This piece holds a steel mast, 248 mm deep and 180 mm wide, on the 8 mm deck of an indoor cart, where the film's pull tips the mast sideways with 255 N m. Measured forward from the mast's rear face and sideways from its middle, the deck has M12 bolt holes at 50, 185 and 255 mm, each 120 mm to the left and right; two rubber buffers with M6 studs 6 mm long, which end the lift's travel, stand at 37 mm, 47 mm to either side. A cover's rear wall comes down outside the mast with its inner face at 19 mm, and an upright plate stands 149 mm to the left; 300 are needed a year.

The sideways moment goes into two rows of three bolts, 240 mm apart: 255 N m / 0.24 m / 3 is about 355 N for each bolt. The bolts stand 30 mm outside the mast's walls, so the plate bends there with 10.7 N m. In 10 mm plate, over 70 mm of width, that is about 9 MPa.

It is laser-cut from S235, so that the mast can be welded to it. At 280 mm wide it reaches 20 mm past the bolts' middles and stays 9 mm clear of the plate on the left. The holes are 13.5 mm.

At the back only the mast's own width runs to its rear face. The wider part stops at 27 mm, 8 mm short of the cover. The buffers screw into M6 threads in the plate, because the deck below leaves no room for nuts. A window 120 mm square takes out 1.1 kg where no wall stands.

The model, in build123d:

```python
"""Mast foot. x points backward, with the mast's rear face at x = 155; y points to the right from the mast's middle."""

import math
from functools import cache
from build123d import *

SIDES = (-1, 1)
CLEAR = {3: 3.4, 4: 4.5, 5: 5.5, 6: 6.6, 8: 9, 10: 11, 12: 13.5}  # ISO 273, medium
MAST_X1 = 155
MAST_Y = 90
FOOT_T = 10
MAST_BOLTS = [(x, s * 120) for x in (-100, -30, 105) for s in SIDES]
TRACK_X = 118
CHEEK_Y = 50


def pierce(points, d):
    """Round holes in the sketch that is being drawn."""
    with Locations(*points):
        Circle(d / 2, mode=Mode.SUBTRACT)


def window(at, w, h, r):
    with Locations(at):
        RectangleRounded(w, h, r, mode=Mode.SUBTRACT)


def trace(corners):
    """Lines and arcs through corners (point, radius)."""
    edges, last = [], corners[0][0]
    for (a, _), (b, r), (c, _) in zip(corners, corners[1:], corners[2:]):
        back, on = (a - b).normalized(), (c - b).normalized()
        half = math.radians(back.get_angle(on)) / 2
        enter, leave = b + back * r / math.tan(half), b + on * r / math.tan(half)
        if (enter - last).length > 1e-6:
            edges.append(Edge.make_line(last, enter))
        if r:
            edges.append(Edge.make_three_point_arc(enter, b + (back + on).normalized() * (r / math.sin(half) - r), leave))
        last = leave
    return edges + [Edge.make_line(last, corners[-1][0])]


def outline(*corners):
    """A face inside corners (x, y) or (x, y, radius); the first is sharp."""
    return Face(Wire(trace([(Vector(c[0], c[1]), c[2] if len(c) > 2 else 0) for c in (*corners, corners[0])])))


BUFFERS = [(TRACK_X, s * (CHEEK_Y - 3)) for s in SIDES]


@cache
def make_mast_foot():
    with BuildPart() as foot:
        with BuildSketch():
            add(outline((MAST_X1, MAST_Y), (128, MAST_Y, 3), (128, 140, 8), (-122, 140, 8), (-122, -140, 8), (128, -140, 8), (128, -MAST_Y, 3), (MAST_X1, -MAST_Y)))
            window((-10, 0), 120, 120, 15)
            pierce(MAST_BOLTS, CLEAR[12])
            pierce(BUFFERS, 6)
        extrude(amount=FOOT_T)
    return foot.part


result = make_mast_foot()
```
